Right half of a survey drone's tailplane, removable for transport. Datum: the point where the joiner's axis crosses the aircraft's centre plane.

The joiner is an 8 mm tube that sticks out 180 mm. It enters a bonded sleeve, 9 mm across and 140 mm long, which ends 180.5 mm out. A nylon tongue, 12 x 6 mm, is bonded into the panel 35 mm ahead of the joiner and reaches 78 mm out; it locks the half to the fuselage. The fuselage's side runs from 52 mm out, at 89 mm ahead, to 17 mm out, at 141 mm aft.

The elevator hinges 82 mm aft and 4.5 mm up, from 28 to 208 mm out, on points at 72, 130 and 188 mm with 3 mm legs. It moves 20° each way. Its servo's frame, 43 x 32 x 13 mm, goes in from below, with the shaft 43 mm aft and 46 mm out. A cover, 43 x 38 x 1 mm, lies under the frame and reaches 5 mm inboard of the shaft, where the arm swings. The lead runs inboard to a bonded plug, 8 x 2.7 x 14 mm, which lies level with the joiner, 24.5 mm aft and from 26 to 40 mm out. It enters a fixed socket in the fuselage as the half slides on.

Provide at least 0.038 m², elevator included. Air load: 7 N. Yearly need: 500.

7 N on a joiner tube asks little of this panel. It has to be light, keep its outline and hold the bonded pieces. Moulded bead foam suits that, and at 14 to 23 mm thick I leave it solid.

The plan tapers to 293 mm from the centre plane and gives about 0.044 m² with the elevator. The section is symmetrical, and the root is cut to the fuselage's slanting side.

Long blind bores would need slender cores, so the seats open downward instead:

- **Sleeve.** A slot 9.1 mm wide with a round roof. A wider step below takes a foam strip, which restores the lower surface.
- **Tongue.** A slot 12.2 mm wide, 78 mm out from the centre plane.
- **Servo.** A pocket, with a groove inboard for the lead and its plug.

The elevator's notch has a flank sloped 13° and runs out through the root. Three 3.1 mm hinge holes are drilled after moulding, and dip 17° because the hinge line lies near the upper skin.

The model, in CadQuery:

```python
"""Right tailplane. x runs aft, y to the right and z up; the brief's datum lies at (739, 0, 386)."""

import math
import cadquery as cq

FAR = 1200
PLAY = 0.1
BLUNT = 3  # thickness of every trailing edge
TAIL_Z = 386
TAILPLANE = [(0, 662, 870, TAIL_Z, 23), (270, 726, 870, TAIL_Z, 14)]
TAIL_TIP = [TAILPLANE[1], (281, 730, 869, TAIL_Z, 12), (289, 737, 867, TAIL_Z, 8), (293, 749, 861, TAIL_Z, 3)]
TAIL_ROOT = [(650, 52), (880, 17)]
JOINER_X = 739
JOINER_L = 360
STRIP_W = 14
TAIL_SLEEVE_D = 9
TAIL_LOCK_X = 704
TAIL_TONGUE = (12, 78, 6)
LEAD_PLUG_W = 8
GAP, BEVEL, HINGE_NOTCH, HINGE_LIFT = 0.6, 13, (3, 4), 4.5  # a notch's depth and width; how far a tail hinge lies off its panel's middle
HINGE_D, HINGE_LEAF, HINGE_DIP = 3, 20, 17
HORN_HOLE = (11, -25)
SERVO = (29, 27, 13)
SERVO_SHAFT = 7
ARM = 18
SERVO_FRAME = (43, -5, 33)
ROD_L = 50
GROOVE_ROOF = 2.85
SERVO_MID, SERVO_LEAD = SERVO_SHAFT - SERVO[0] / 2, SERVO_SHAFT - SERVO[0] + 3.5

# The elevator's hinge line, and the distances of its horn and hinges from the inner end
HINGE_X, HINGE_Y0, HINGE_Y1, HINGE_Z = 821, 28, 208, TAIL_Z + HINGE_LIFT
HORN, HINGES = 18, (44, 102, 160)
SHAFT_DEPTH = -6  # of the servo's shaft


def brick(x0, x1, y0, y1, z0, z1):
    """A block between these faces."""
    return cq.Workplane(origin=(x0, y0, z0)).box(x1 - x0, y1 - y0, z1 - z0, centered=False)


def foil(y, le, te, z, thick):
    """A symmetrical four-digit aerofoil with a blunt trailing edge."""
    points = []
    for k in range(-10, 11):
        s = 1 - math.cos(k / 10 * math.pi / 2)
        half = 5 * thick * (0.2969 * math.sqrt(s) - 0.126 * s - 0.3516 * s ** 2 + 0.2843 * s ** 3 - 0.1036 * s ** 4) + BLUNT / 2 * s
        points.append(cq.Vector(le + s * (te - le), y, z + math.copysign(half, k)))
    return cq.Wire.assembleEdges([
        cq.Edge.makeSpline(points, parameters=list(range(21))),
        cq.Edge.makeLine(points[-1], points[0]),
    ])


def wing_loft(rows):
    return cq.Workplane(obj=cq.Solid.makeLoft([foil(*row) for row in rows]))


def surface_cutout(inner, z0=-60, z1=60):
    """The notch in the fixed panel; inner is how far it runs on past the surface's inner end."""
    slope = math.tan(math.radians(BEVEL))
    flank = [(-(GAP / 2 + abs(z) * slope), z) for z in (z0, 0, z1)]
    return (
        cq.Workplane("XZ", origin=(HINGE_X, HINGE_Y0 - inner, HINGE_Z))
        .polyline([*flank, (200, z1), (200, z0)])
        .close()
        .extrude(-(HINGE_Y1 + GAP - HINGE_Y0 + inner))
    )


def servo_pocket(lead, width):
    """For the servo's frame, with a groove toward the root for the lead and its plug."""
    length, y0, y1 = SERVO_FRAME
    servo_x = HORN_HOLE[0] - math.sqrt(ROD_L ** 2 - (SHAFT_DEPTH - ARM - HORN_HOLE[1]) ** 2)
    pocket = brick(SERVO_MID - length / 2 - PLAY, SERVO_MID + length / 2 + PLAY, y0 - PLAY, y1 + PLAY, -40, SERVO[2] / 2)
    groove = brick(SERVO_LEAD - width / 2, SERVO_LEAD + width / 2, y0 - lead, y0, -40, GROOVE_ROOF)
    return pocket.union(groove).translate((HINGE_X + servo_x, HINGE_Y0 + HORN, HINGE_Z + SHAFT_DEPTH))


# The panel, cut off along the root
beyond_tail_root = (
    cq.Workplane("XY")
    .polyline([*TAIL_ROOT, (TAIL_ROOT[1][0], FAR), (TAIL_ROOT[0][0], FAR)])
    .close()
    .extrude(FAR)
)
panel = wing_loft(TAILPLANE).union(wing_loft(TAIL_TIP)).intersect(beyond_tail_root)
panel = panel.cut(surface_cutout(40))

# Room for the hinges' knuckles
notch_depth, notch_width = HINGE_NOTCH
for h in HINGES:
    y = HINGE_Y0 + h
    panel = panel.cut(brick(HINGE_X - notch_depth, HINGE_X, y - notch_width / 2, y + notch_width / 2, HINGE_Z - 40, HINGE_Z + 40))

panel = panel.cut(servo_pocket(20, LEAD_PLUG_W + 4 * PLAY))

# The joiner's sleeve, its way in from below and the strip that closes it
r = (TAIL_SLEEVE_D + PLAY) / 2
sleeve = cq.Workplane("XZ", origin=(JOINER_X, 0, TAIL_Z)).circle(r).extrude(-(JOINER_L / 2 + 1))
panel = (
    panel.cut(sleeve)
    .cut(brick(JOINER_X - r, JOINER_X + r, 0, JOINER_L / 2 + 1, 0, TAIL_Z))
    .cut(brick(JOINER_X - STRIP_W / 2, JOINER_X + STRIP_W / 2, 0, JOINER_L / 2 + 3, 0, TAIL_Z - r))
)

# The lock's tongue
width, length, thick = TAIL_TONGUE
panel = panel.cut(
    brick(TAIL_LOCK_X - width / 2 - PLAY, TAIL_LOCK_X + width / 2 + PLAY, 0, length + PLAY, 0, TAIL_Z + thick / 2)
)

# Hinge holes, drilled after moulding, each along the hinge's fixed leg
dip = math.radians(HINGE_DIP)
for h in HINGES:
    leg = cq.Plane((HINGE_X, HINGE_Y0 + h, HINGE_Z), (0, 1, 0), (-math.cos(dip), 0, -math.sin(dip)))
    panel = panel.cut(cq.Workplane(leg).circle((HINGE_D + PLAY) / 2).extrude(HINGE_LEAF + 1))

result = panel
```
